Main shell of a drone's slide-in battery, 50,000 a year, rated UL 94 V-0. Origin on the bay's centreline; y forward, z up, mm.

- Bay: 26.2 × 10.4 at y -27, narrowing 0.55° a side. Ahead of y 11 its upper corners are filled at 45° by 1.9, to stop an upturned pack. The connector's face is at y 20.3.
- Five sprung contacts, 1.6 wide at 3 pitch, centred on x 0, z -0.5, press rearward with up to 6 N in all: two for plus, one for the thermistor, two for minus.
- They bear on a board whose front face is at y 18.8, with solder on it.
- The board's holder sends two 1.2 pins forward at x ±9.4, z 1.6. They end in heads 2.4 across and 0.5 high, and must find their hold in this shell.
- Cell: 23 × 7.3, front end at y 16.1; it swells with age.
- A separate cap closes the rear from y -23.7.

Flame-retardant PA6 meets the rating in principle, though the grade must hold it at this wall of 0.65 mm. The shell is a deep cup, injection moulded over a tapered core. Its draft is the bay's own 0.55°, so on the flat sides the gap to the bay stays 0.15 mm along the whole length.

Outside it measures 25.8 × 10.0 mm at the rear and 25.0 × 9.2 at the front. Beside the cell's front end about 0.7 mm is free in width and in thickness for swelling. The upper edges are bevelled by 1.8 mm along their whole length; turned over, the square edges meet the bay's filled corners at y 11, 8.9 mm short of home. The right way up, the bevels clear those corners by at least 0.15 mm. For this the bevel faces have 0.78° of draft, inside and out: with 0.55° they would shrink to 1.6 mm at y 11 and clear the corners by only 0.01 mm, less than moulding can hold, so the pack might jam there.

Three windows in the front wall group the contacts by pole. A raised frame round them and two bosses hold the board 0.45 mm off the wall, which leaves room for solder. The pins pass 1.3 mm holes, and their heads sink into 2.6 mm wells, flush with the front.

The model, in build123d:

```python
"""Battery case. Its bevels let holder and cap in one way up; the pack board is drawn against the frame round the windows.
Here z = 0 is at the drone's feet, 29.7 below the bay's centreline."""

from math import radians, tan
from build123d import *

DRAFT = 1
BAY_Z = 29.7
BAY_W = 26.2
BAY_H = 10.4
BAY_MOUTH, BAY_DRAFT, BAY_PLAY = -27, 0.55, 0.15
BEVEL = 1.8
PACK_SEAM = -23.7
PACK_FRONT = 19.9
PACK_WALL = 0.65
STAND_OFF = 0.45  # of the pack board from the case's front wall, for the solder on the tabs
STAKE_AT = (9.4, 1.6)
STAKE_HOLE = 1.3
STAKE_HEAD = (2.4, 0.5)
STAKE_BOSS = 3.6
CONTACTS = 5
CONTACT_PITCH = 3
CONTACT_Z, CONTACT_WINDOW = 29.2, (2.2, 4)
SUB = Mode.SUBTRACT


def outline(corners):
    """A sketch through the corners, rounded where they give a radius."""
    with BuildSketch() as sketch:
        Polygon(*[c[:2] for c in corners], align=None)
        for c in corners:
            if len(c) > 2:
                fillet(sketch.vertices().sort_by_distance((c[0], c[1], 0))[0], c[2])
    return sketch.sketch


def mirrored(half):
    """The whole outline from its half."""
    return [*half, *[(-c[0], *c[1:]) for c in reversed(half) if c[0]]]


def rectangle(a0, a1, b0, b1, r=0):
    return [(a, b, r) if r else (a, b) for a, b in ((a0, b0), (a1, b0), (a1, b1), (a0, b1))]


def grown(corners, by):
    """An outline moved outward, with the same radii."""
    moved = []
    if sum(p[0] * q[1] - p[1] * q[0] for p, q in zip(corners, [*corners[1:], corners[0]])) < 0:
        by = -by
    for before, c, after in zip([corners[-1], *corners], corners, [*corners[1:], corners[0]]):
        n, m = (Vector(q[1] - p[1], p[0] - q[0]).normalized() for p, q in ((before, c), (c, after)))
        shift = (n + m) * (by / (1 + n.dot(m)))
        moved.append((c[0] + shift.X, c[1] + shift.Y, *c[2:]))
    return moved


def prism(axis, corners, start, end, taper=0):
    """An outline extruded along x (corners are y, z), y (x, z) or z (x, y); with taper it narrows toward the end."""
    way = 1 if end > start else -1
    plane, flip = {"x": (Plane((start, 0, 0), (0, 1, 0), (way, 0, 0)), way), "y": (Plane((0, start, 0), (1, 0, 0), (0, way, 0)), -way), "z": (Plane((0, 0, start), (1, 0, 0), (0, 0, way)), way)}[axis]
    with BuildPart() as body:
        extrude(outline([(c[0], flip * c[1], *c[2:]) for c in corners]), abs(end - start), dir=(0, 0, 1))
        if taper:
            draft(body.faces().sort_by(Axis.Z)[1:-1], Plane.XY, taper)
    return plane * body.part


def turned(corners):
    """An outline (radius, z) revolved about z."""
    with BuildPart() as body:
        with BuildSketch(Plane.XZ):
            add(outline(corners))
        revolve(axis=Axis.Z)
    return body.part


def post(d, start, end, taper=DRAFT):
    """A round boss or core pin along z, d across at its end and wider toward its start."""
    return turned([(0, start), (d / 2 + abs(end - start) * tan(radians(taper)), start), (d / 2, end), (0, end)])


def across(y):
    """The plane x, z at y."""
    return Plane.XZ.offset(-y)


def bay_section(y, play=0):
    less = play + (y - BAY_MOUTH) * tan(radians(BAY_DRAFT))
    return rectangle(less - BAY_W / 2, BAY_W / 2 - less, BAY_Z - BAY_H / 2 + less, BAY_Z + BAY_H / 2 - less)


def pack_section(y, inset=0):
    """The case's outline at y, with its bevelled upper edges, moved in by inset."""
    (_, low), _, (x, high), _ = bay_section(y, BAY_PLAY)
    return grown(mirrored([(x, low), (x, high - BEVEL), (x - BEVEL, high)]), -inset)


def pack_block(end, inset=0):
    """The case's block from the seam to end, moved in by inset. It is bevelled after the draft, so that the bevels keep their width and clear the bay's filled corners."""
    _, (side, _), (top, _) = pack_section(PACK_SEAM, inset)[:3]
    with BuildPart() as block:
        add(prism("y", bay_section(PACK_SEAM, BAY_PLAY + inset), PACK_SEAM, end, BAY_DRAFT))
        chamfer([e for e in block.edges() if e.length > 40 and e.center().Z > BAY_Z], side - top)
    return block.part


PACK_BOARD_Y = PACK_FRONT - PACK_WALL - STAND_OFF  # the face that carries the contact pads and the lands of the tabs
CONTACT_XS = [CONTACT_PITCH * (n - CONTACTS // 2) for n in range(CONTACTS)]
POLES = [(-1.5 * CONTACT_PITCH, CONTACT_PITCH), (0, 0), (1.5 * CONTACT_PITCH, CONTACT_PITCH)]  # x and span of the contacts of plus, thermistor and minus
STAKES = [Pos(side * STAKE_AT[0], 0, BAY_Z + STAKE_AT[1]) * Rot(-90, 0, 0) for side in (-1, 1)]  # z runs along y

window_w, window_h = CONTACT_WINDOW
wall_y, frame_x, frame_h = PACK_FRONT - PACK_WALL, CONTACT_XS[-1] + window_w / 2 + PACK_WALL, window_h / 2 + PACK_WALL
hole, well, sunk = STAKE_HOLE / 2, STAKE_HEAD[0] / 2 + 0.1, PACK_FRONT - STAKE_HEAD[1]
with BuildPart() as case:
    add(pack_block(PACK_FRONT))
    fillet([e for e in case.edges() if e.center().Y > PACK_SEAM + 1], 0.2)
    add(pack_block(wall_y, PACK_WALL), mode=SUB)
    add(prism("y", rectangle(-frame_x, frame_x, CONTACT_Z - frame_h, CONTACT_Z + frame_h, 0.5), wall_y, PACK_BOARD_Y))
    add([place * post(STAKE_BOSS, wall_y, PACK_BOARD_Y) for place in STAKES])
    with BuildSketch(across(PACK_FRONT)):
        for x, span in POLES:
            with Locations((x, CONTACT_Z)):
                RectangleRounded(window_w + span, window_h, 0.3)
    extrude(amount=PACK_WALL + STAND_OFF, mode=SUB)
    add([place * turned([(0, PACK_BOARD_Y), (hole + 0.2, PACK_BOARD_Y), (hole, PACK_BOARD_Y + 0.2), (hole, sunk), (well, sunk), (well, PACK_FRONT), (0, PACK_FRONT)]) for place in STAKES], mode=SUB)

result = case.part
```
